Along each flank of a driverless warehouse truck, something must meet rack posts and door frames before the panels and battery gates do. It sits on a flat, upright steel face 6.35 mm thick, which under the battery's opening is only 42 mm high, from 58 to 100 mm above the floor. A safety scanner looks along the flank through a slot that starts 92 mm up, and must not be blocked. The straight flank is 650 mm long, and ahead of it the face curves gently inward. Panels and gates stand out up to 10 mm from the face. On one flank the charging bars reach 32 mm from it, and on each flank an emergency-stop button, 1,160 mm above the floor, reaches 49 mm. Expect scraping contact from a 2,600 kg truck at 0.3 m/s, 117 J, in both directions of travel; 400 pieces a year.

A round section suits scraping: a post slides along it and finds no edge. I take steel tube of 38.1 mm diameter with a 3.2 mm wall. Set straight on the face it would stand 38 mm out, well past the panels and 6 mm past the charging bars. But the stop buttons reach 10 mm further than that, so an upright post would strike them first and could break them. A 15 mm square steel bar therefore lies between face and tube. It puts the tube's axis 34 mm from the face and its outer side 53 mm out, 4 mm past the buttons. With its axis 68 mm above the floor it ends at 87 mm, 5 mm below the scanner's slot, and the bar, level with that axis, still lies on the narrow part of the steel face.

The bar is welded along that face and the tube along the bar, so a blow goes into the plate and doesn't bend a free span. Mild steel dents before it cracks, and welds easily.

The tube's mean length is 676 mm, which covers nearly all of the straight flank and runs a little past the start of the curve. Both ends are sawn at 25° from square, through tube and bar together, with the longer side towards the truck. At the front end the face has curved 6 mm away from the bar, and weld fills that gap on the same slope. Each end thus slopes outward right from the face, so that a post met end-on is eased outward as long as friction stays below tan 25° = 0.47. Dry bare steel can grip harder than that, and then the end stops the truck. Caps of 3 mm steel plate, pieces of their own, are welded onto the sawn ends and close the tube. Weld then brings the bar's ends up level with the caps, so that no step catches a post on its way outward. Welding the tube to its bar and sawing the ends is all the work on the piece, and its symmetry lets one bumper serve both flanks.

CAD program (CadQuery, mm):

```python
"""Bumper: a tube on a square bar. Lies along x, with the origin in the middle of the tube's axis; its longer side, at +y, is the bar's and faces the truck."""

import math
import cadquery as cq


def tan(degrees):
    return math.tan(math.radians(degrees))


BUMPER_D = 38.1
BUMPER_WALL = 3.2
BUMPER_BAR = 15  # brings the tube out past the stop buttons
BUMPER_X = (-892, -216)
BUMPER_MITRE = 25


half, lean = (BUMPER_X[1] - BUMPER_X[0]) / 2, BUMPER_D * tan(BUMPER_MITRE)

tube = (
    cq.Workplane("YZ")
    .circle(BUMPER_D / 2)
    .circle(BUMPER_D / 2 - BUMPER_WALL)
    .extrude(half + BUMPER_D, both=True)
)

# the bar, drawn from within the tube's wall: welds fill the gaps beside their line of contact
bar = (
    cq.Workplane("YZ")
    .moveTo((BUMPER_D - BUMPER_WALL) / 2, 0)
    .rect(BUMPER_WALL / 2 + BUMPER_BAR, BUMPER_BAR, centered=(False, True))
    .extrude(half + BUMPER_D, both=True)
)

mitred = (
    cq.Workplane("XY")
    .polyline([
        (half - lean, -BUMPER_D),
        (half + lean, BUMPER_D),
        (-half - lean, BUMPER_D),
        (-half + lean, -BUMPER_D),
    ])
    .close()
    .extrude(BUMPER_D, both=True)
)

result = tube.union(bar).intersect(mitred)
```
